An airboat steers with two air rudders behind its propeller; this note covers the blade itself. Datum: the hinge pin's axis, at the height of the lower hinge's middle; x aft, z up. The blade's inner face lies 12.5 mm outboard of the pin. Two hinge forks take M3 screws at x 3: z ±10.5 for the lower, z 294.5 and 315.5 for the upper. A steering horn takes M3 screws at x 21.5 and 46.5, z 0. The propeller is 305 mm across, its axis at z 146 and its hub 46 mm ahead of the pin. The hull's deck is at z -19. At full throttle and 35 degrees the air pushes with about 6.4 N. Light weight counts, as it sits at the very stern. Expect spray, herbicide, sun and knocks. 200 a year.

A flat plate is enough here: it only has to turn the jet, and both faces work alike. I rout it from 2 mm phenolic laminate. The blade weighs about 85 g, where aluminium of that thickness would weigh about 165 g, and it doesn't corrode.

The blade is 88 mm long and 356 mm high, from z -17 to 339, so it spans the whole jet and stays 2 mm above the deck. It starts only 3 mm ahead of the pin. Nearly all of it trails, so the air turns it back to straight.

Taking the 6.4 N as spread between hinges 305 mm apart gives 6.4 x 305 / 8 = 244 N·mm. On a section of 88 x 2 mm that is under 5 MPa.

The aft corners are cut off and all corners rounded by 3 mm, so they don't catch or chip. The six screw holes are 3.2 mm, all drilled from one side.

CAD program (build123d, mm):

```python
"""Rudder, drawn flat: x runs aft, y is the height and z the thickness. The brief's datum lies at x 860, y 124."""

from build123d import *

M3_CLEAR = 3.2
SHEET_T = 2
PIN_X = 860
HINGE_Z = (124, 429)
FORK_SCREW = (3, 10.5)
RUDDER = [(857, 107), (933, 107), (945, 118), (945, 439), (934, 452), (864, 463), (857, 457)]
CRANK = 34
HORN_SCREW = 12.5
SIDES = (-1, 1)  # the two screws of a pair: below and above, or ahead and aft


def round_corners(corners):
    """Inside a sketch: gives the corner nearest to each (x, y, radius) its radius."""
    for x, y, radius in corners:
        if radius:
            fillet(vertices().sort_by_distance((x, y, 0))[0], radius)


def rounded_outline(corners):
    """A face through corners (x, y, radius)."""
    with BuildSketch() as outline:
        with BuildLine():
            Polyline([corner[:2] for corner in corners], close=True)
        make_face()
        round_corners(corners)
    return outline.sketch


FORK_SCREWS = [(PIN_X + FORK_SCREW[0], z + side * FORK_SCREW[1]) for z in HINGE_Z for side in SIDES]
HORN_SCREWS = [(PIN_X + CRANK + side * HORN_SCREW, HINGE_Z[0]) for side in SIDES]

outline = rounded_outline([(x, z, 3) for x, z in RUDDER])
with BuildPart() as rudder:
    with BuildSketch():
        add(outline)
        with Locations(FORK_SCREWS + HORN_SCREWS):
            Circle(M3_CLEAR / 2, mode=Mode.SUBTRACT)
    extrude(amount=SHEET_T)

result = rudder.part
```
